Please design the pin for a wooden knuckle joint that lets a table leg swing out.

The joint is a stack of five interleaved fingers, 125 mm high in all, with an 8.1 mm hole right through. From the top, the fingers are 18, 30, 29, 30 and 18 mm high, and the second and fourth belong to the leg. At the top the hole opens into a seat 13 mm wide and 3 mm deep. A table top later lies flat over the stack, so nothing may stand above it, and nothing should show below.

The pin goes in from above by hand, through fingers that may not line up exactly, and must not fall through. The leg turns 57° about it once a day for 15 years. A kick puts 1.7 kN sideways on each of two fingers, and each of these is held by a finger above and one below. Dry indoor use, 480 a year.

Bright 5/16 inch rod, 7.94 mm in diameter, slips into the 8.1 mm hole as bought and needs no machining along its length. Low-carbon steel is strong enough, though bending tries it far harder than shear. Each loaded finger shears the pin in two planes, so 1,700 / (2 × 49.5) gives 17 MPa. The fingers above and below take 850 N each, and the outer one holds only about 15 mm of the pin. With the load spread evenly along each finger, the moment at the middle of the loaded one is 850 × (22.5 − 7.5) = 12,750 N·mm. Divided by the pin's section modulus, π × 7.94³ / 32 = 49.1 mm³, that gives 260 MPa. Cold-drawn low-carbon rod yields at about 300 MPa or more, so it holds with a small margin; annealed rod could bend, so the rod is bought as drawn. It is still soft enough to be headed like a nail.

The head is 12 mm across and 2.5 mm high. It hangs in the 13 mm seat and stays 0.5 mm below the surface, and the table top then keeps the pin from working out.

Below the head the shank is 119.5 mm long. It ends 2.5 mm short of the bottom of the stack, so it runs well into the lowest finger but doesn't show. A 0.8 mm chamfer at the tip helps it past fingers that are slightly out of line.

CAD program (OpenSCAD, mm):

```openscad
// Pivot pin. The head bears on z = 0.

$fn = 96;

PIN_D = 7.938;
PIN_LENGTH = 122;
PIN_CHAMFER = 0.8;
PIN_HEAD_D = 12;
PIN_HEAD = 2.5;

module pivot_pin() {
    tip = PIN_HEAD - PIN_LENGTH;

    rotate_extrude()
        polygon([
            [0, PIN_HEAD],
            [0, tip],
            [PIN_D / 2 - PIN_CHAMFER, tip],
            [PIN_D / 2, tip + PIN_CHAMFER],
            [PIN_D / 2, 0],
            [PIN_HEAD_D / 2, 0],
            [PIN_HEAD_D / 2, PIN_HEAD]
        ]);
}

pivot_pin();
```
